A slide-in rack unit needs a carrier for a motor speed controller behind its front panel. Datum: the panel's back, its middle, and the top of two support ledges.

- The ledges' inner edges are 192 mm either side of the middle; upright walls stand at 239 mm.
- The unit slides in, with its lid on, between two rack rails just behind the panel, whose edges stand 222 mm either side of the middle.
- The controller, 170 x 110 x 45 mm and 0.45 kg, has four M4 threads on 150 x 90 mm, centred 175 mm back.
- Panel instruments reach back 67 mm.
- In the rear: a snap-in terminal block, hole 112 x 27 mm, at 140 right and 42 up; a cable grommet, hole 20 mm, at 40 right and 19.5 up.
- A lid rests 84 mm up. Two M5 screws hold it from behind, 170 mm either side, 73 up.
- Loose cables begin 395 mm back.
- The carrier is joined to the steel panel for good. 12 a year.

The carrier is a tray of 1.5 mm DC01, laser-cut and folded up at the back and both sides. The front stays open, because the panel closes it and its instruments reach in. The sheet is welded to the panel's back.

At 436 mm wide it rests 26 mm on each ledge and keeps 21 mm clear of the upright walls. The rack rails set the width: they leave 4 mm on each side, of which the lid's folded sides take 3 mm. At 350 mm deep it leaves 45 mm behind it for plugs and the bend of their wires. The sides are 84 mm high, up to the lid. The back wall is 1.5 mm lower, to make room for the lid's bend.

All holes are cut in the flat: four of 4.5 mm for the controller, the two rear openings, and two of 6.4 mm for pressed-in M5 nuts, since 1.5 mm sheet is too thin for a thread that is used at every service.

CAD program (CadQuery, mm):

```python
"""Drive chassis. The origin is 175 mm behind the panel's back, in the middle and level with the ledges' tops; x runs to the right, y back and z up."""

import cadquery as cq


def middle(span):
    return (span[0] + span[1]) / 2


def length(span):
    return span[1] - span[0]


CLEAR = {4: 4.5}
THIN = 1.5
THICK = 3
CORNER_GAP = 0.4
CLINCH_HOLE = 6.4
BEZEL_LAP = 1.5
RACK_X = 300
RACK_Z = {"drive": (770, 870)}
CHASSIS_W, CHASSIS_D, CHASSIS_INSET, MODULE_HOLES = 436, 350, 8, (150, 90)
LID_FLANGE = 22  # height of the lid's folded edges, which lap over the walls
MODULE_ENTRY = 18
FEED_SIZE = (115, 30)
FEED_X = 440
GROMMET_X = 340
GROMMET_HOLE = 20

unit = "drive"
CHASSIS_H = length(RACK_Z[unit]) - 2 * CHASSIS_INSET
FEED_Z = middle(RACK_Z[unit]) - RACK_Z[unit][0] - CHASSIS_INSET


def folded(plane, size, deep, t, start, run):
    """Flange of thickness t folded up at size / 2, bent to an inside radius of t."""
    edge = size / 2
    return (
        cq.Workplane(plane)
        .workplane(offset=start)
        .moveTo(edge - 3 * t, 0)
        .lineTo(edge - 2 * t, 0)
        .tangentArcPoint((edge, 2 * t), relative=False)
        .lineTo(edge, deep)
        .lineTo(edge - t, deep)
        .lineTo(edge - t, 2 * t)
        .tangentArcPoint((edge - 2 * t, t), relative=False)
        .lineTo(edge - 3 * t, t)
        .close()
        .extrude(run)
    )


def pan(wide, high, deep, t):
    """Sheet on z = 0 with flanges folded up on the east, west and north; wide and high are outside sizes. East and west lap the corners."""
    floor = cq.Workplane("XY", origin=(0, -t, 0)).box(
        wide - 4 * t, high - 2 * t, t, centered=(True, True, False)
    )
    east = folded("XZ", wide, deep, t, 2 * t - high / 2, high - 2 * t).union(
        cq.Workplane("XY", origin=(wide / 2 - t / 2, 0, 2 * t)).box(
            t, high, deep - 2 * t, centered=(True, True, False)
        )
    )
    north = folded("YZ", high, deep, t, 2 * t - wide / 2, wide - 4 * t).union(
        cq.Workplane("XY", origin=(0, high / 2 - t / 2, 2 * t)).box(
            wide - 2 * (t + CORNER_GAP), t, deep - 2 * t, centered=(True, True, False)
        )
    )
    return floor.union(east).union(east.mirror("YZ")).union(north)


# the floor's module holes
module_holes = (
    cq.Workplane("XY")
    .rarray(*MODULE_HOLES, 2, 2)
    .circle(CLEAR[4] / 2)
    .extrude(THIN)
)

# the back wall's grommet hole, feed cut-out and lid screws
back_holes = (
    cq.Workplane("XZ", origin=(0, CHASSIS_D / 2, 0))
    .moveTo(GROMMET_X - RACK_X, THIN + MODULE_ENTRY)
    .circle(GROMMET_HOLE / 2)
    .moveTo(FEED_X - RACK_X, FEED_Z)
    .rect(FEED_SIZE[0] - 2 * BEZEL_LAP, FEED_SIZE[1] - 2 * BEZEL_LAP)
    .pushPoints([(x, CHASSIS_H - LID_FLANGE / 2) for x in (-340 / 2, 340 / 2)])
    .circle(CLINCH_HOLE / 2)
    .extrude(THICK)
)

# room for the lid's bend
lid_room = cq.Workplane("XY", origin=(0, CHASSIS_D / 2 + THIN, CHASSIS_H)).box(
    CHASSIS_W, 4 * THIN, 2 * THIN
)

chassis = (
    pan(CHASSIS_W, CHASSIS_D, CHASSIS_H, THIN)
    .cut(module_holes)
    .cut(back_holes)
    .cut(lid_room)
)

result = chassis
```
